In a quick-closing pipe clamp, this part slides up by hand, is caught by a pawl, and then serves as the nut for the tightening screw.

Requirements, measured from the guide's upper end:
- It slides 70 mm in a 16.3 mm square guide, 29.5 mm long, and must not turn. At rest its top is 5 mm below the datum.
- The pawl's nose is 10 mm wide and sits 8 mm below the datum. It reaches 1 mm into the part, with a bearing face sloping 35° from square to the axis.
- The pawl must catch at least every 5 mm.
- The screw has a 9.8 mm shank and M12 × 1.75 thread on its last 25 mm. Its washer and knob stand 116 mm apart, and it needs at least 12 mm of feed.
- Axial load 4.4 kN, from the screw's thread to the pawl.
- Dry indoor use, handled daily; 3,000 a year.

A square guide asks for a square bar: C45, 16 mm across, with 0.3 mm of play. It is sawn, turned at the ends, bored, tapped and milled, then phosphated.

The length is 102.5 mm, which leaves the screw 13.5 mm of feed between washer and knob. The 10.2 mm bore clears the shank and is also the tapping size. Only the lower 27 mm is threaded.

Teeth are cut at 4 mm pitch and 1.2 mm deep at their rounded roots, deeper than the nose reaches. That leaves 1.7 mm of wall over the bore. The bearing flank slopes 35° to match the nose; the other flank lifts the pawl as the sleeve rises. Contact pressure is 5.4 kN / (10 × 1.22 mm) = 440 MPa, so the teeth are hardened. The thread starts below the last tooth that bears and stays soft.

CAD program (FreeCAD, mm):

```python
"""Toothed sleeve, upright: z = 0 is its upper end, which at rest lies 5 mm below the guide's upper end."""

from math import radians, tan
import FreeCAD as App
import Part
from FreeCAD import Vector

SLEEVE_W = 16
SLEEVE_L = 94
SLEEVE_END_D = 17.5
SLEEVE_CHAMFER = 3
NECK_D, NECK_L, COLLAR_D, COLLAR_L = 15.5, 8.5, 16.5, 0.8  # the thin ring at the neck is turned in one with it
SLEEVE_BORE, NUT_L = 10.2, 27  # the thread ends below the last tooth that bears
TEETH, TOOTH_PITCH, TOOTH_DEPTH, FIRST_TOOTH = 21, 4, 1.4, 2.75
TOOTH_FLANK, ROOT_R = 35, 0.5  # the load passes between pivot and sleeve, and draws the pawl in
SCREW_D = 12
END_CHAMFER = 0.5
FLANK_RISE = tan(radians(TOOTH_FLANK))


def profile(points, y=0):
    """Face in the XZ plane, at the given y, from its (x, z) corners."""
    corners = [Vector(x, y, z) for x, z in points]
    return Part.Face(Part.makePolygon(corners + corners[:1]))


face = -SLEEVE_W / 2
groove = profile(
    [(face + TOOTH_DEPTH, 0), (face, TOOTH_DEPTH * FLANK_RISE), (face, -TOOTH_DEPTH / FLANK_RISE)],
    y=-SLEEVE_W,
).extrude(Vector(0, 2 * SLEEVE_W, 0))
root = max(groove.Edges, key=lambda e: e.CenterOfMass.x)
groove = groove.makeFillet(ROOT_R, [root])

length = SLEEVE_L + NECK_L
end_r = SLEEVE_END_D / 2
sleeve = profile([
    (0, 0),
    (end_r, 0),
    (end_r + SLEEVE_CHAMFER, -SLEEVE_CHAMFER),
    (end_r + SLEEVE_CHAMFER, -SLEEVE_L + SLEEVE_CHAMFER),
    (end_r, -SLEEVE_L),
    (COLLAR_D / 2, -SLEEVE_L),
    (COLLAR_D / 2, -SLEEVE_L - COLLAR_L),
    (NECK_D / 2, -SLEEVE_L - COLLAR_L),
    (NECK_D / 2, -length + END_CHAMFER),
    (NECK_D / 2 - END_CHAMFER, -length),
    (0, -length),
]).revolve(Vector(0, 0, 0), Vector(0, 0, 1), 360)
sleeve = sleeve.common(Part.makeBox(SLEEVE_W, SLEEVE_W, length, Vector(-SLEEVE_W / 2, -SLEEVE_W / 2, -length)))
for i in range(TEETH):
    sleeve = sleeve.cut(groove.translated(Vector(0, 0, -FIRST_TOOTH - i * TOOTH_PITCH)))

sleeve = sleeve.cut(Part.makeCylinder(SLEEVE_BORE / 2, length, Vector(0, 0, -length)))
sleeve = sleeve.cut(Part.makeCylinder(SCREW_D / 2, NUT_L, Vector(0, 0, -length)))

result = sleeve
Part.show(result)
```
